Needed: the soft seal of a jug's pour valve, 200,000 a year. It goes round the rim of a plastic disc and closes upward against a flat plastic seat.

Take the disc's top face as zero. The disc is 31.0 mm across and 2.0 mm thick. Below it a wall 26.4 mm across leaves the outer part of the underside free. When the valve is shut, the seat lies at +1.7, flat from 29 to 34 mm diameter. The bore round the disc is 44 mm, and drink has to flow past.

A spring pulls the valve shut with 11.5 N, of which a stem seal takes 2 N. That little force has to close it tight, cold or hot. Steam of up to 0.3 bar then acts from below and from outside the rim. The seal touches drink at 100 °C and must stay on the disc without glue.

With less than 10 N to spare, a solid ring would hardly be squeezed, so a thin lip does the sealing. It stands on the upper side and leans outward, toward the pressure. The spring only has to bend it, and steam then presses it harder onto the seat.

The lip's tip reaches +2.1 when free, and the seat holds it at +1.7, so the free height is taken down by 20%. Once the seal is stretched onto the disc, it meets the seat at about 32 mm diameter, inside the flat.

The rest is a channel that wraps the rim: 1 mm thick above the disc, 1.9 mm outside and 1.5 mm below. Its bore is 2.5% smaller than the disc, so stretch alone keeps it on. It is 34 mm outside when free and about 34.7 mm on the disc, which leaves about 4.6 mm all round for the drink.

It is 40 Shore A silicone, compression moulded. The mould parts under the lip, away from its sealing edge, and the channel strips off the core.

CAD program (CadQuery, mm):

```python
"""Valve seal. A channel stretched round the disc's rim, whose top is z = 0. Its lip leans outward: the spring can bend it, and steam presses it on."""

import cadquery as cq

WALL = 2
SEAL_T, SQUEEZE, STRETCH = 1.5, 0.2, 0.025  # seals of 40 Shore A silicone are drawn free: too thick and too small by these shares
SEAT_R = 14
SEAT_Z = 1
DISC_R, DISC_Z = SEAT_R + 1.5, -0.7

bore, outer, under = DISC_R * (1 - STRETCH), DISC_R + SEAL_T, -WALL - SEAL_T
upper, lower, top, tip = DISC_R - 2 * SEAL_T, DISC_R - WALL, 1, (SEAT_Z - DISC_Z) / (1 - SQUEEZE)

result = (
    cq.Workplane("XZ")
    .moveTo(upper, 0)
    .lineTo(upper, top - 0.5)
    .tangentArcPoint((0.5, 0.5))
    .lineTo(DISC_R - 1.4, top)
    .lineTo(DISC_R - 0.1, tip)
    .lineTo(DISC_R + 0.3, tip)
    .lineTo(DISC_R, top)
    .lineTo(outer - 0.8, top)
    .tangentArcPoint((0.8, -0.8))
    .lineTo(outer, under + 0.8)
    .tangentArcPoint((-0.8, -0.8))
    .lineTo(lower + 0.5, under)
    .tangentArcPoint((-0.5, 0.5))
    .lineTo(lower, -WALL)
    .lineTo(bore, -WALL)
    .lineTo(bore, 0)
    .close()
    .revolve(360, (0, 0, 0), (0, 1, 0))
)
```
